Needed: the fixed pivot of a felling knife, 150 a year. It sits in 50 mm bores in two guard plates, each 8 mm thick, with 112 mm between their inner faces. The knife's hub turns on it through 46 degrees on two bronze bushes, each 40 mm long and starting 0.5 mm from a plate. The hub pulls across the axis with up to 170 kN. The cut also tries to spread the two plates, and the pivot must hold them together through 8 mm caps that lie on their outer faces, each with a central hole for an M16 bolt. It lives in grit and wet, with grease from the hub.

The bending decides the steel. Each plate takes about 85 kN, and its centre is 24.5 mm from the bush's centre, so the moment is 2.1 kN m and the stress 2.1 x 10⁶ / 12,270 = 170 MPa. 42CrMo4 carries that with room for shocks, and can be hardened and ground where the bushes rub.

It is a plain turned bar of 49.95 mm, a running fit in 50 mm. The length is 128 mm, flush with the plates' outer faces, so the caps pull up against the plates and hold them from spreading. Each end has an M16 thread 28 mm deep. A head on one end would do the same for one plate only, and would need a larger bar. Millimetre chamfers help it through two plates and two bushes.

CAD program (FreeCAD, mm):

```python
"""Knife pin."""

import FreeCAD as App
import Part
from FreeCAD import Vector

PIN_PLAY = 0.05  # f7 pins in H7 bores and bushes
KNIFE_PIN = 50
PIN_CHAMFER = 1
PITCH = {3: 0.5, 6: 1, 8: 1.25, 10: 1.5, 12: 1.75, 16: 2, 20: 2.5}
GUARD_T, GUARD_FRONT, GUARD_GAP = 8, -132, 112
GUARD_REAR = GUARD_FRONT - 2 * GUARD_T - GUARD_GAP
CAP_BOLT = 16
CAP_BOLT_DEPTH = 28

# bolted to a cap at each end, it keeps the guard's plates from spreading
length = GUARD_FRONT - GUARD_REAR
pin = Part.makeCylinder((KNIFE_PIN - PIN_PLAY) / 2, length, Vector(0, 0, -length))
pin = pin.makeChamfer(PIN_CHAMFER, [e for e in pin.Edges if isinstance(e.Curve, Part.Circle)])
for z, inward in ((0, Vector(0, 0, -1)), (-length, Vector(0, 0, 1))):
    end = Vector(0, 0, z)
    pin = pin.cut(Part.makeCylinder(CAP_BOLT / 2, CAP_BOLT_DEPTH, end, inward))
    pin = pin.cut(Part.makeCylinder((CAP_BOLT - PITCH[CAP_BOLT]) / 2,
                                    CAP_BOLT_DEPTH + 3 * PITCH[CAP_BOLT], end, inward))

result = pin
Part.show(result)
```
